- Job: the fixed inner half of a turntable's crossed roller bearing, round an open passage of at least 55 mm.
- Datum: the housing's flat seat; distances run from it toward the table.
- Housing: 78 H7 pilot, 5 deep. Six M3 screws on a 70 circle reach 5.5 in; a blind 2.1 mm hole, 7 deep, on a 69 circle midway between two screws takes a 2 mm pin that is pressed into the ring. Grease must not pass the pilot.
- Rollers: 42, 5 mm diameter by 4.8, alternately crossed at 45°, on a 79 circle at 14.5.
- Turning table round it: 80 bore at the rollers, and a 75 bore ledge from 18.8 to 20.
- Seal: 70 mm shaft size, lip at 21.5.
- A fixture's spigot may reach to 25.
- Load: 2,450 N thrust toward the housing, on 21 rollers.
- 400 a year.

Each loaded roller presses with 2,450 / (21 x sin 45°) = 165 N, so the groove must be hard, while the screw threads are better left soft. I turn the ring from 100Cr6 tube, tap it, induction harden only the groove and the seal land, and grind those.

The 90° groove has a 0.9 mm relief at its root, where the grinding wheel runs out. With a 62 mm bore, 4.7 mm of wall remains behind it. The M3 holes are drilled 8.5 deep and end 4 mm from the groove.

The ring is 24.5 high, which keeps it 0.5 clear of the fixture's spigot. It steps from 78 down to 70 at 18.5 from the seat, 0.3 before the table's ledge. The seal land has a 25° lead-in for the lip. An O-ring groove of 75.7 in the pilot squeezes a 1.5 mm cord by 23%.

CAD program (CadQuery, mm):

```python
"""Inner ring. z = 0 on the end away from the housing, whose seat is at z = 24.5.

RACE_Z and Z_INNER are heights over the table's face, which lies 28 from that seat.
"""

from math import cos, radians, sin, sqrt, tan
import cadquery as cq

BREAK = 0.3  # broken edge
LEAD = 0.5  # lead-in chamfer
SLIP = 0.02  # play of a pilot, taken off the shaft
SEAL_LEAD_L, SEAL_LEAD_ANGLE = 1.8, 25  # cone that opens a seal's lip
SEAL_LEAD = 2 * SEAL_LEAD_L * tan(radians(SEAL_LEAD_ANGLE))  # on the diameter
REAM_STOCK, DOWEL_RUN_OUT = 0.2, 1  # a dowel hole is drilled this much smaller and deeper
PITCH = {2.5: 0.45, 3: 0.5, 4: 0.7, 5: 0.8}  # ISO metric coarse
BORE = 62
RING_SCREW, RING_SCREWS, RING_PCD = 3, 6, 70
RING_SEAT_H = 13
TABLE_PROUD = 15
RECESS_H = 3
THIN_SEAL_BORE = 70
THIN_SEAL_W = 5
LEDGE_T = 1.2
LEDGE_GAP = 0.3
RACE_D, RACE_Z = 79, 13.5  # pitch circle, and its height over the table face
ROLLER_D = 5
VEE = ROLLER_D / sqrt(2)  # pitch circle to the root of a 90 degree raceway
INNER_D = 78
Z_INNER = RECESS_H + 0.5  # the fixed ring stands back from the floor of the fixture's pilot
INNER_H = TABLE_PROUD + RING_SEAT_H - Z_INNER
INNER_LAND_H = RECESS_H + THIN_SEAL_W + LEDGE_T + LEDGE_GAP - Z_INNER
RING_TAP = 7
RING_DOWEL = 2
RING_DOWEL_DEPTH = 6
RING_DOWEL_ANGLE = 90
RING_DOWEL_PCD = 69  # midway between the bore and the O-ring groove
VEE_RELIEF_W, VEE_RELIEF_DEPTH = 0.9, 0.3  # run-out for the grinding wheel
RING_GROOVE_D = 75.7
RING_GROOVE_W = 2
RING_GROOVE_SUNK = 1.5


def polar(radius, angle):
    return radius * cos(radians(angle)), radius * sin(radians(angle))


def circle_of(pcd, count, start=0):
    return [polar(pcd / 2, start + 360 * k / count) for k in range(count)]


def half_section(*corners):
    """(radius, z) points from (diameter, z) corners; a third number breaks that corner."""
    points = []
    for k, (d, z, *size) in enumerate(corners):
        here = cq.Vector(d / 2, z)
        ends = [cq.Vector(c[0] / 2, c[1]) for c in (corners[k - 1], corners[(k + 1) % len(corners)])]
        points += [here + (end - here).normalized() * size[0] for end in ends] if size else [here]
    return [(p.x, p.y) for p in points]


def tap_drill_depth(size, depth):
    return depth + 3 * PITCH[size]


RING_HOLES = circle_of(RING_PCD, RING_SCREWS)
RING_DOWEL_AT = polar(RING_DOWEL_PCD / 2, RING_DOWEL_ANGLE)

outside, mid, root = INNER_D - SLIP, RACE_Z - Z_INNER, RACE_D - 2 * VEE
half = (outside - root) / 2

grooves = (
    cq.Workplane("XZ")
    .moveTo(root / 2 - VEE_RELIEF_DEPTH, mid)
    .rect(VEE, VEE_RELIEF_W, centered=(False, True))
    .moveTo(RING_GROOVE_D / 2, INNER_H - RING_GROOVE_SUNK - RING_GROOVE_W)
    .rect(VEE, RING_GROOVE_W, centered=False)
    .revolve(360, (0, 0, 0), (0, 1, 0))
)

ring = (
    cq.Workplane("XZ")
    .polyline(half_section(
        (BORE, 0, BREAK), (THIN_SEAL_BORE - SEAL_LEAD, 0), (THIN_SEAL_BORE, SEAL_LEAD_L), (THIN_SEAL_BORE, INNER_LAND_H, LEAD),
        (outside, INNER_LAND_H, BREAK), (outside, mid - half), (root, mid), (outside, mid + half),
        (outside, INNER_H, LEAD), (BORE, INNER_H, BREAK)))
    .close()
    .revolve(360, (0, 0, 0), (0, 1, 0))
    .cut(grooves)
)

# blind threads, each with its tap drill
ring = (
    ring.faces(">Z").workplane(origin=(0, 0, INNER_H))
    .pushPoints(RING_HOLES)
    .cboreHole(RING_SCREW - PITCH[RING_SCREW], RING_SCREW, RING_TAP, tap_drill_depth(RING_SCREW, RING_TAP))
)

# blind reamed hole with the drill's run-out under it; H7, for an m6 pin (ISO 2338)
ring = (
    ring.faces(">Z").workplane(origin=(0, 0, INNER_H))
    .pushPoints([RING_DOWEL_AT])
    .cboreHole(RING_DOWEL - REAM_STOCK, RING_DOWEL, RING_DOWEL_DEPTH, RING_DOWEL_DEPTH + DOWEL_RUN_OUT)
)

# chamfered mouths of the holes
result = (
    ring.faces(">Z").edges("%CIRCLE")
    .filter(lambda e: e.radius() < RING_SCREW)
    .chamfer(BREAK)
)
```
